- Stops a sliding brass jaw from turning in its steel guide, and passes on the push that locks it.
- Measured from the jaw's axis: guide bore radius 7.94; guide's outside at 11.5; a 6 mm cross hole runs through that wall.
- The jaw has a lengthwise slot, 4 mm wide, with its floor at 6.3.
- Behind the hole, an M8 thumb screw with a 6.2 mm flat tip comes in from outside and presses with 400 N. Its tip can come in as far as the guide's outside.
- Turning effort on the jaw: up to 0.3 N m.
- The key must not escape outward when the thumb screw is taken out, and must keep guiding while the screw is slack.
- Greased at assembly. 3,000 a year.

A plain plug would back out with the thumb screw, so this one has a head that can't pass its hole. It is turned from free-cutting steel with a 12 mm head, and two milled flats cut that down to a tongue 3.9 mm wide and 1.2 mm thick.

The tongue lies along the slot. It goes in from inside the guide and, being twice as long as the 6 mm hole is wide, stays there. With the screw slack it backs off only 0.2 mm before it meets the guide's wall, and about 1.2 mm of its depth still guides the jaw.

The stem is 5.9 mm, free to slide in its hole. The key is 8 mm long overall, so its outer end stands at 14.3 mm, and the screw presses it well before the screw's tip can touch the guide. That end is chamfered.

CAD program (CadQuery, mm):

```python
"""Key. Z = 0 is the tongue's face on the slot's floor, 6.3 mm from the jaw's axis; Z points outward and Y along the slot."""

import cadquery as cq

BREAK = 0.5  # chamfer of turned edges
KEY_D = 5.9
KEY_L = 8
KEY_TONGUE_T = 3.9
KEY_TONGUE_L = 2
KEY_HEAD_D, KEY_HEAD_L = 12, 1.2  # the tongue is longer than the key's hole, so the guide's wall keeps it in the keyway

key = (
    cq.Workplane("XY")
    .circle(KEY_D / 2)
    .extrude(KEY_L)
    .faces(">Z")
    .edges()
    .chamfer(BREAK)
)
key = key.union(cq.Workplane("XY").circle(KEY_HEAD_D / 2).extrude(KEY_HEAD_L))
key = key.cut(
    cq.Workplane("XY")
    .rarray(KEY_TONGUE_T + KEY_D, 1, 2, 1)
    .rect(KEY_D, KEY_HEAD_D)
    .extrude(KEY_TONGUE_L)
)

result = key
```
